This piece holds up the lid of a control rack, where four syringes are pushed by thumb. Three stand side by side in each kit, so we need 60,000 a year.

Take the base's rear edge and top face as datum. The base and the lid are both 2.5 mm thick, and the lid's underside is 20 mm up. Each has a mortise for you, 2.7 mm wide and centred 13 mm from the rear edge. It is 10.2 mm long in the base and 9.9 mm in the lid. A cross wall, 2.5 mm thick and 20 mm high, is centred 23.5 mm from the rear edge. It is slotted from its top edge down to half height.

A 20 N push on a syringe is shared by base and lid, so the lid can bring 10 N forward at your top. The lid must lift off by hand for syringe changes. Stay under the lid, which is 31 mm deep.

Ten newtons at 20 mm height is 200 N·mm at the base. If the 10 mm tab took it alone in 2.5 mm plywood, the stress would be 200 / (2.5 × 10² / 6) = 4.8 MPa. That is modest for the wood, and the cross wall shares it. A flat laser-cut plate is enough.

The plate is 28.5 mm long and 20 mm high, starting 1 mm in from the rear edge and ending inside the lid. One tab position serves top and bottom, each tab 2.5 mm long so that it ends flush.

The two ends fit differently because of the mortises. In the base the 10 mm tab has 0.2 mm of room for glue. In the lid it is 0.1 mm longer than its mortise, so the lid presses on dry and comes off again. Cut corners start it.

A slot from below, 10 mm deep and 2.7 mm wide, drops over the cross wall.

CAD program (FreeCAD, mm):

```python
"""Rack cheek."""

import FreeCAD as App
import Part
from FreeCAD import Vector

PLY = 2.5           # model makers' basswood plywood
PLAY = 0.2          # a slot's room beyond the nominal sheet
SLOT = PLY + PLAY   # mortises and halving slots take the thickest sheet and a glue line
LEAD_IN = 0.4       # on tenons and at the mouths of halving slots
TENON = 10
RACK_H = 20
RACK_TENON = 13
RACK_WALL = 23.5
CHEEK_REAR, CHEEK_L = 1, 28.5


def plate(points):
    """A piece of the sheet with the given outline."""
    outline = [Vector(x, y, 0) for x, y in points]
    face = Part.Face(Part.makePolygon(outline + outline[:1]))
    return face.extrude(Vector(0, 0, PLY))


def tenon(length, width, place):
    """A tongue with its corners cut."""
    x, y = length / 2, width / 2
    half = [(x, LEAD_IN - y), (x, y - LEAD_IN), (x - LEAD_IN, y), (LEAD_IN - x, y)]
    tongue = plate(half + [(-u, -v) for u, v in half])
    return tongue.translated(Vector(*place, 0))


def halvings(depth, heading, *mouths):
    """Slots for a crossing plate, each running from its mouth along the heading."""
    y = SLOT / 2
    side = [(-1, y + LEAD_IN), (0, y + LEAD_IN), (LEAD_IN, y), (depth, y)]
    slot = plate([(u, -v) for u, v in side] + side[::-1])
    slot = slot.rotated(Vector(0, 0, 0), Vector(0, 0, 1), heading)
    return [slot.translated(Vector(*mouth, 0)) for mouth in mouths]


cheek = Part.makeBox(CHEEK_L, RACK_H, PLY, Vector(CHEEK_REAR, 0, 0))
cheek = cheek.fuse(tenon(TENON, RACK_H + 2 * PLY, (RACK_TENON, RACK_H / 2)))
cheek = cheek.cut(halvings(RACK_H / 2, 90, (RACK_WALL, 0)))

result = cheek.removeSplitter()
Part.show(result)
```
